- Recessed panel in the side of a robot vacuum cleaner; it carries the charging socket and the power switch.
- Datum: centre of the panel's outer face, x along the wall, y up, z outward.
- Robot's outer wall: its inside is a cylinder of about 157.5 mm radius, whose upright axis lies 151.5 mm behind the datum. Its window is about 36 wide and 23 high.
- Chassis: two upright slots take the panel's side edges. They run from y -13.1 to 6 and are open at the top. There they are 2.1 wide and 45.6 apart over their bottoms; at the foot, 1.7 and 45.2. A rib of the shell comes down to y +13.2.
- Socket: M8 thread with a nut, at x -10.5, flange 10 across.
- Rocker switch: snaps into a cut-out of 13.5 x 8.5, flange 15 x 10.5, at x 5.5.
- A hand pushes the plug in with up to 30 N.
- Dry, indoor use; 60,000 a year.

The panel has to drop into two slots and stay there without screws. It is therefore a flat plate, 45 x 26.2 x 1.6 mm, whose ends stand in the slots with 0.5 mm of play at the top and 0.1 mm at the foot. The shell's rib closes 0.1 mm above it.

A frame round a 36 x 23 mm recess runs out to the robot's wall and hides the inside. Its front edge follows the wall's curve with 0.15 mm of clearance, so it is about 5.9 mm deep in the middle and less at the ends.

The socket has an 8.2 mm hole, and the switch its 13.5 x 8.5 mm cut-out. Between their flanges 3.5 mm remain.

The plug's 30 N falls 9.8 mm from one slot on a 40.6 mm span, which gives 223 N mm. Beside the hole 18 mm of plate remain, so the stress is 29 MPa even without help from the frame. ABS carries that for a short push. Everything opens along z, so a two-plate mould is enough.

The part in OpenSCAD (millimetres):

```openscad
// Switch bay.

$fn = 96;

WALL = 2.2;
THIN = 1.6;
DRAFT = 0.6;
R = 160;
SHOULDER = 72;
SKIRT = 20;
SHOULDER_R = R - 0.6;
BAY_R = 151.5;
BAY_Z = 34.5;
BAY_W = 36;
BAY_H = 23;
BAY_WING = 22.5;
JACK_X = -10.5;
ROCKER_X = 5.5;
ROCKER_CUT = [13.5, 8.5];

DEPTH = 7;
eps = 0.01;

function shell_radius(z) = R + (SHOULDER_R - R) * (z - SKIRT) / (SHOULDER - SKIRT);

// A block on z = 0 with rounded corners, of radius r1 at the bottom and r2 at the top;
// width and height are those of the end with the larger radius.
module block(width, height, depth, r1, r2) {
    r = max(r1, r2);
    hull()
        for (x = [-1, 1], y = [-1, 1])
            translate([x * (width / 2 - r), y * (height / 2 - r), 0])
                cylinder(h = depth, r1 = r1, r2 = r2);
}

module bay() {
    taper = DEPTH * tan(DRAFT);

    difference() {
        union() {
            intersection() {
                block(BAY_W + 2 * THIN, BAY_H + 2 * THIN, DEPTH, 2, 2 - taper);
                translate([0, 0, -BAY_R])
                    rotate([90, 0, 0])
                        cylinder(h = 40, r = shell_radius(BAY_Z + BAY_H / 2) - WALL - 0.15,
                                 center = true, $fn = 1440);
            }
            // the wings stand in slots of the chassis
            translate([0, 0, -THIN])
                block(2 * BAY_WING, BAY_H + 2 * THIN, THIN, 1, 1);
        }

        block(BAY_W, BAY_H, DEPTH, 1 - taper, 1);

        // DC socket 5.5 x 2.1, M8
        translate([JACK_X, 0, -THIN - eps])
            cylinder(h = THIN + 2 * eps, d = 8.2);

        // rocker switch 15 x 10.5
        translate([ROCKER_X - ROCKER_CUT[0] / 2, -ROCKER_CUT[1] / 2, -THIN - eps])
            cube([ROCKER_CUT[0], ROCKER_CUT[1], THIN + 2 * eps]);
    }
}

bay();
```
